Datum: elbow axis, the face of the arm casting's screw pads at z 0, x forward, y to the left; mm.
- Holds one side of a connector panel and cover above a robot's elbow. The other side needs its mirror image. 600 a year of each.
- Casting: M4 threads at x −10 and 18, y 60.
- Panel and cover: their underside is at z 189 over the axis and falls 7° forward. M4 screws come from above at y 32; along the slope, 8 and 100 (panel), −10 and 136 (cover).
- A cable clip's M5 standoff points inward, 10 along the slope and 18 below the underside. Its screw is driven from the other side of the arm.
- Motors and plugs between the brackets reach 41 from the middle, the nuts under the panel 24.
- Carries the conduit's weight and pull, a few tens of newtons.

The load is light and the height large, so this is a folded sheet: 2 mm DC01, laser-cut, bent twice and zinc plated.

The upright stands between y 42 and 44, just clear of the plugs. Its foot turns outward to the casting's screws and its top flange inward under the panel, sloped by 7°. The leg is 43 mm wide. From it a beam runs forward under the flange and tapers to 22 mm deep at its end.

Two millimetres holds barely three turns of an M4 thread, so the flange has 5.4 mm holes for clinch nuts. The screws can then be driven from above with nothing to hold below. But an M4 clinch nut needs about 6.9 mm from its hole's centre to an edge. A flange 1 mm smaller at its inner edge and at both ends would leave 6, so that the edge bulges and the nut holds less well. The flange therefore reaches in to y 25 and runs from −17 to 143 along the slope, which gives 7 and still clears the panel's nuts by 1.

A 5.5 mm hole takes the clip's standoff. The mirror image comes from the same blank, bent the other way, and its hole lets a key through to the clip's screw.

CAD program (FreeCAD, mm):

```python
"""Left panel bracket. Here z counts from the robot's table: the casting's pads, z 0 in the brief, lie at z 288."""

import math

import FreeCAD as App
import Part
from FreeCAD import Vector


def both_sides(xs, y):
    return [(x, side * y) for side in (1, -1) for x in xs]


CLEAR = {3: 3.4, 4: 4.5, 5: 5.5, 6: 6.6, 8: 9}
SHEET_T = 2
DECK = 288
BRACKET_XS = (-10, 18)
BRACKET_FOOT_Y = 60
COVER_WALL = 3
ROOF_Z = 480
ROOF_SLOPE = 7
PANEL_SCREWS, COVER_SCREWS = both_sides((8, 100), 32), both_sides((-10, 136), 32)
CONDUIT_AT = (30, 0)
CLIP_SCREW = 20
CLIP_DROP = 18
CLINCH_HOLE = 5.4  # for M4 self-clinching nuts, which need 6.9 from the hole's centre to an edge
BRACKET_Y, BRACKET_BEND, BRACKET_LEG, BRACKET_TOP, BRACKET_FLANGE_Y, BRACKET_TOE, BRACKET_KNEE, BRACKET_BEAM = 44, 2, (-17, 26), (-17, 143), 25, 65.5, 400, 22


def rod(d, z0, z1, x=0, y=0):
    return Part.makeCylinder(d / 2, abs(z1 - z0), Vector(x, y, min(z0, z1)))


ROOF = App.Placement(Vector(0, 0, ROOF_Z), App.Rotation(Vector(0, 1, 0), ROOF_SLOPE))


def bracket_web():
    """The upright's corners in x and z, between its two bends."""
    reach = BRACKET_BEND + SHEET_T
    rear, front, beam = (ROOF.multVec(Vector(u, 0, -COVER_WALL - down)) for u, down in ((BRACKET_TOP[0], reach), (BRACKET_TOP[1], reach), (BRACKET_TOP[1], BRACKET_BEAM)))
    return [(BRACKET_LEG[0], DECK + reach), (BRACKET_LEG[1], DECK + reach), (BRACKET_LEG[1], BRACKET_KNEE), (beam.x, beam.z), (front.x, front.z), (rear.x, rear.z)]


def flange_section(length):
    """A right-angle bend and its flange, from the upright's edge at the origin, toward +x and up."""
    r, t = BRACKET_BEND, SHEET_T
    c = math.sqrt(0.5)
    outer = Part.Arc(Vector(0, 0, 0), Vector((r + t) * (1 - c), (r + t) * c, 0), Vector(r + t, r + t, 0))
    flat = Part.makePolygon([Vector(r + t, r + t, 0), Vector(length, r + t, 0), Vector(length, r, 0), Vector(r + t, r, 0)])
    inner = Part.Arc(Vector(r + t, r, 0), Vector(r + t - r * c, r * c, 0), Vector(t, 0, 0))
    end = Part.LineSegment(Vector(t, 0, 0), Vector(0, 0, 0))
    return Part.Face(Part.Wire([outer.toShape()] + flat.Edges + [inner.toShape(), end.toShape()]))


CLIP_POST_AT = ROOF * App.Placement(Vector(CONDUIT_AT[0] - CLIP_SCREW, BRACKET_Y - SHEET_T, -COVER_WALL - CLIP_DROP), App.Rotation(Vector(1, 0, 0), 90))

reach = BRACKET_BEND + SHEET_T
corners = [Vector(x, BRACKET_Y, z) for x, z in bracket_web()]
web = Part.Face(Part.makePolygon(corners + corners[:1])).extrude(Vector(0, -SHEET_T, 0))

top = ROOF * App.Placement(
    Vector(BRACKET_TOP[1], BRACKET_Y, -COVER_WALL - reach),
    App.Rotation(Vector(0, -1, 0), Vector(0, 0, 1), Vector(-1, 0, 0), "XYZ"),
)
top_flange = flange_section(BRACKET_Y - BRACKET_FLANGE_Y).extrude(Vector(0, 0, BRACKET_TOP[1] - BRACKET_TOP[0]))
top_flange = top_flange.transformed(top.toMatrix())

foot = App.Placement(
    Vector(BRACKET_LEG[1], BRACKET_Y - SHEET_T, DECK + reach),
    App.Rotation(Vector(0, 1, 0), Vector(0, 0, -1), Vector(-1, 0, 0), "XYZ"),
)
foot_flange = flange_section(BRACKET_TOE - BRACKET_Y + SHEET_T).extrude(Vector(0, 0, BRACKET_LEG[1] - BRACKET_LEG[0]))
foot_flange = foot_flange.transformed(foot.toMatrix())

bracket = web.multiFuse([top_flange, foot_flange]).removeSplitter()

holes = [rod(CLEAR[4], DECK, DECK + SHEET_T, x, BRACKET_FOOT_Y) for x in BRACKET_XS]
holes.append(rod(CLEAR[5], -SHEET_T, 0).transformed(CLIP_POST_AT.toMatrix()))
holes += [rod(CLINCH_HOLE, -COVER_WALL - SHEET_T, -COVER_WALL, u, v).transformed(ROOF.toMatrix()) for u, v in PANEL_SCREWS + COVER_SCREWS if v > 0]

result = bracket.cut(holes)
Part.show(result)
```
